Three of these press ground feed through the holes of a flat, turning die. Each runs free on a still, level arm.

Datum: the die's axis and upper face.
- Hole mouths cover radii 25 to 63 mm.
- The arms stand 120° apart. Their axis can be set from 32 to 37 mm above the die.
- Each arm has a Ø26 shoulder up to radius 30, then a Ø20 journal to radius 60 with two 6204 bearings (47 × 14 mm) and a 2 mm spacer between them.
- A felt ring, 4 mm wide and 3 mm thick, runs on the shoulder.
- The outer end is closed by a cover with a Ø46.9 spigot, 3 mm long, and four M4 screws on a 55 mm circle.
- A washer in the middle reaches radius 22.5 mm; the chamber's wall is at 77 mm.
- Load 3 kN at about 436 rpm, in abrasive meal.

The yearly number is 3,000.

Meal wears the rim and must be gripped, not pushed ahead. So the rim gets 44 flutes, 2 mm deep, hobbed like stub gear teeth into 20MnCr5, which is then case-hardened.

At Ø68 a new roller touches the die with its arm at 34 mm. That leaves 2 mm of downward setting, as much as the flutes are deep. Neighbouring rollers stay over 8 mm apart at their inner ends. The 39 mm width covers radii 24 to 63, and so every hole mouth, and clears the middle washer by 1.5 mm.

The Ø47 seat is bored from the outer end to a 6 mm end wall, so both bearings go in from one side, and it is ground after hardening. A groove in that wall holds the felt. The four M4 threads stand in the 8.5 mm between seat and flute roots, with 2 mm of steel toward the seat. They are plugged during hardening, because a hard skin would make them brittle.

CAD program (FreeCAD, mm):

```python
"""Roller. Its own axis is z, which runs outward along the arm; z = 0 is the inner end, 24 mm from the die's axis."""

import FreeCAD as App
import Part
from FreeCAD import Vector
from math import acos, cos, degrees, pi, radians, sin, sqrt, tan

PRESSURE = 20
SNUG = 0.012
QUENCH_R = 0.5  # the least inside corner of a piece that is hardened
ROLLER_BEARING = (20, 47, 14, 28.6)
ROLLER_FELT = (4, 3)
ROLLER_FELT_Z = 1.5
ROLLER_D = 68
ROLLER_W = 39
ROLLER_END = 6
FLUTES, FLUTE_MODULE, FLUTE_DEPTH = 44, 1.5, 2  # hobbed like a gear's stub teeth
RACE_RELIEF = 40
COVER_PCD = 55
COVER_TAP = 9
COVER_DRILL = 12
ARM_SHOULDER = 26
FLUTE_SHIFT = (ROLLER_D / 2 - FLUTE_DEPTH) / FLUTE_MODULE - FLUTES / 2 + 1.25
UP = Vector(0, 0, 1)


def outline(*corners):
    """A face on the XZ plane through corners (x, z) or, where square, (x, z, radius); the first is sharp."""
    points = [Vector(c[0], 0, c[1]) for c in corners]
    count = len(points)
    edges, last = [], points[0]
    for k in range(1, count + 1):
        point, radius = points[k % count], corners[k % count][2:]
        if radius:
            back = (points[k - 1] - point).normalize() * radius[0]
            ahead = (points[(k + 1) % count] - point).normalize() * radius[0]
            middle = point + (back + ahead) * (1 - sqrt(0.5))
            edges.append(Part.LineSegment(last, point + back).toShape())
            edges.append(Part.Arc(point + back, middle, point + ahead).toShape())
            last = point + ahead
        else:
            edges.append(Part.LineSegment(last, point).toShape())
            last = point
    return Part.Face(Part.Wire(edges))


def polar(r, angle, z=0):
    return Vector(r * cos(radians(angle)), r * sin(radians(angle)), z)


def circle_of(pcd, count, start=0):
    return [polar(pcd / 2, start + 360 * k / count) for k in range(count)]


def spur(module, teeth, shift=0):
    """The section of an involute gear, with a gap on the x axis."""
    pitch, angle = module * teeth / 2, radians(PRESSURE)
    base, root, tip = pitch * cos(angle), pitch + module * (shift - 1.25), pitch + module * (shift + 1)
    start = max(base, root + 0.45 * module)

    def flank(r, side):
        roll = acos(base / r)
        return side * degrees((pi / 2 - 2 * shift * tan(angle)) / teeth - tan(angle) + angle + tan(roll) - roll)

    left, right = [[polar(r, flank(r, side)) for r in (start, (start + tip) / 2, tip + 0.1)] for side in (1, -1)]
    floor = flank(start, 1) - degrees(0.2 * module / root)
    gap = Part.Face(Part.Wire([
        Part.makePolygon([left[0], polar(root, floor), polar(root, -floor), right[0]]),
        Part.Arc(*right).toShape(),
        Part.makePolygon([right[2], Vector(tip + 1, 0, 0), left[2]]),
        Part.Arc(*left).toShape(),
    ]))
    disc = Part.Face(Part.Wire([Part.makeCircle(tip)]))
    return disc.cut([gap.rotated(Vector(), UP, 360 * k / teeth) for k in range(teeth)])


COVER_SCREWS = circle_of(COVER_PCD, 4, 45)

r, seat, hole, (width, thickness) = ROLLER_D / 2, ROLLER_BEARING[1] / 2 - SNUG, ARM_SHOULDER / 2 + 0.5, ROLLER_FELT
felt = ARM_SHOULDER / 2 + width
part = outline((hole, 0), (r - 1, 0), (r, 1), (r, ROLLER_W - 1), (r - 1, ROLLER_W), (seat + 0.5, ROLLER_W), (seat, ROLLER_W - 1), (seat, ROLLER_END, 0.6),
               (RACE_RELIEF / 2, ROLLER_END), (RACE_RELIEF / 2 - 0.5, ROLLER_END - 0.5), (hole, ROLLER_END - 0.5),
               (hole, ROLLER_FELT_Z + thickness), (felt, ROLLER_FELT_Z + thickness, QUENCH_R),
               (felt, ROLLER_FELT_Z, QUENCH_R), (hole, ROLLER_FELT_Z)).revolve(Vector(), UP, 360)
part = part.common(spur(FLUTE_MODULE, FLUTES, FLUTE_SHIFT).extrude(UP * ROLLER_W))

screw = outline((0, ROLLER_W), (0, ROLLER_W - COVER_DRILL - 0.6),  # the drill's point
                (3.3 / 2, ROLLER_W - COVER_DRILL), (3.3 / 2, ROLLER_W - COVER_TAP),
                (4 / 2, ROLLER_W - COVER_TAP), (4 / 2, ROLLER_W)).revolve(Vector(), UP, 360)  # M4
part = part.cut([screw.translated(place) for place in COVER_SCREWS])

result = part
Part.show(result)
```
